- Stands a small fan upright in a rover's drive pod, to blow air over the motor.
- Fan: frame 80 × 80 × 25 mm, 90 g, 76 mm air opening, four 4.5 mm holes on a 71.5 mm square. Its screws go in from the fan's free side, and nobody can hold a nut behind it.
- Pod floor: flat sheet with two M4 threads, 40 mm apart, 12 mm from the fan's mounting face and on the side away from the fan.
- The fan's axis should be 45 to 55 mm over the floor, with its frame clear of the floor.
- Load: jolts of 10 g.
- Dusty, warm air.
- Need: 20 a year.

An angle with one fold does the job: an upright face for the fan and a 20 mm foot for the floor. It is 2 mm 5052, 88 mm wide and 92 mm high, so it borders the fan's frame by 4 mm.

The air opening is 76 mm, the same as the fan's, so the sheet doesn't choke it. Its centre is 48 mm up, which leaves 8 mm under the frame.

The four fan holes are 5.4 mm, for M4 clinch nuts. The nuts are pressed in beforehand, so the screws need no hand behind. The foot has two plain 4.5 mm holes.

At 10 g the fan pulls with 9 N. At 48 mm that is 0.43 N·m at the fold, about 7 MPa, so thicker sheet would gain nothing.

CAD program (CadQuery, mm):

```python
"""Fan bracket."""

import cadquery as cq

CLEAR = {3: 3.4, 4: 4.5, 5: 5.5, 6: 6.6, 8: 9, 10: 11, 12: 13}
CLINCH_HOLE = {4: 5.4, 5: 6.4, 6: 8.7}
COVER_T = 2
BEND_R = {2: 2, 3: 4, 4: 5, 5: 5}
FAN, FAN_HOLES, FAN_H = (80, 76, 25), 71.5, 48
FAN_FEET = [(12, -20), (12, 20)]

half = FAN[0] / 2 + 4
bend = BEND_R[COVER_T] + COVER_T

part = (
    cq.Workplane("XZ")
    .moveTo(0, FAN_H + half)
    .lineTo(0, bend)
    .tangentArcPoint((bend, 0), relative=False)
    .lineTo(20, 0)
    .lineTo(20, COVER_T)
    .lineTo(bend, COVER_T)
    .tangentArcPoint((COVER_T, bend), relative=False)
    .lineTo(COVER_T, FAN_H + half)
    .close()
    .extrude(half, both=True)
)
part = (
    part.copyWorkplane(cq.Workplane("YZ", origin=(0, 0, FAN_H)))
    .circle(FAN[1] / 2)
    .cutBlind(COVER_T)
    .copyWorkplane(cq.Workplane("YZ", origin=(0, 0, FAN_H)))
    .rarray(FAN_HOLES, FAN_HOLES, 2, 2)
    .circle(CLINCH_HOLE[4] / 2)
    .cutBlind(COVER_T)
    .copyWorkplane(cq.Workplane("XY"))
    .pushPoints(FAN_FEET)
    .circle(CLEAR[4] / 2)
    .cutBlind(COVER_T)
)

result = part
```
